Each loading bay of a grinding cabin has a low sill across its foot. It closes the gap between the floor plate and the removable panels above.

- Posts on either side stand 1,800 mm apart and are 60 deep, front to back; the sill should be flush with them.
- The panels' lower edge is 55 above the floor plate.
- A machine stand crosses over the sill, 67 above the floor plate.
- Someone will step on it: 1,000 N on one foot, over about 100 of its length.
- Dry dust inside, a factory hall outside.
- The floor plate and posts are mild steel, and the sill never has to come off.
- 48 a year.

An inverted channel does this with two bends. I fold it from 2 mm DC01 sheet, 60 wide and 55 high outside and 1,800 long, so it fills the space between the posts, sits flush with them front and back, and meets the panels. The stand passes 12 mm above. The floor plate closes the open side once the channel is welded down.

A foot of 1,000 N spread over 100 mm bends the 56 mm top: 1,000 × 56 / 8 = 7,000 N mm on a section of 67 mm³, or 105 MPa. Half the thickness would give four times that and dent.

The front wall is plain. It needs no slots for cables: the bay's cables go out through the panels above, and a slot here would only open into a channel that is shut on every other side.

The model, in FreeCAD:

```python
"""Sill duct."""

import FreeCAD as App
import Part
from FreeCAD import Vector

TUBE = 60
SHEET = 2
PORTAL = 930
SILL = 55


def rounded(inset, radius):
    """A bar along x, inset from the duct's outside, with its two long top edges rounded."""
    start = TUBE / 2 - PORTAL
    top = SILL - inset
    bar = Part.makeBox(-2 * start, TUBE - 2 * inset, top, Vector(start, inset, 0))
    edges = [e for e in bar.Edges
             if abs(e.CenterOfMass.x) < 1e-6 and abs(e.CenterOfMass.z - top) < 1e-6]
    return bar.makeFillet(radius, edges)


duct = rounded(0, 2 * SHEET).cut(rounded(SHEET, SHEET))

result = duct
Part.show(result)
```
